- Eight of these carry a heavy ground machine bed inside a welded tube frame. 1,200 are needed a year.
- Datum: the axis of the bed's bolt.
- Frame rail: 40 mm square steel tube, its vertical inner face 24.5 mm from the bolt's axis.
- The supporting face lies 18.5 mm below the rail's top.
- On it lies a peelable shim washer, 28 mm across and 1 mm thick, then the 19 mm bed. An M10 x 30 screw comes down through both.
- Load: about 1,500 N of bed and mechanism. Until shimming is finished, any four may carry it all.
- Frame and pads are coated together; indoor use.

The support only has to reach from the rail to the bolt and hold a thread. A flat block of S235, 40 x 50 x 10, laser-cut and welded to the rail's inner face, does that without a bracket or gusset.

It reaches 15.5 mm past the bolt, so the 28 mm shim rests on metal all round. Ten millimetres of thickness gives the M10 one diameter of thread, which is just what a 30 mm screw has left after bed and shim.

With four pads carrying, each takes 375 N at 24.5 mm from the weld. On a 50 x 10 section (833 mm³) that is 11 MPa.

The face isn't machined after welding. The shims take up the frame's distortion, so a jig is accurate enough.

CAD program (CadQuery, mm):

```python
"""Bed pad. Welded in a jig; the bed is shimmed level on the eight of them."""

import cadquery as cq

WIDTH = 800
HALF = WIDTH / 2
SKIN = 1.5  # sheet that covers the frame's outside
TUBE = 40
LEG_X = HALF - SKIN - TUBE / 2
INNER_X = LEG_X - TUBE / 2
BED_BOLTS = [(s * 334, y) for s in (-1, 1) for y in (160, 340, 560, 810)]
PAD = (40, 50, 10)

w, h, t = PAD
lug = (
    cq.Workplane("XY")
    .moveTo(INNER_X - BED_BOLTS[-1][0] - w / 2, 0)
    .rect(w, h)
    .moveTo(0, 0)
    .circle(10 / 2)
    .extrude(-t)
)

result = lug
```
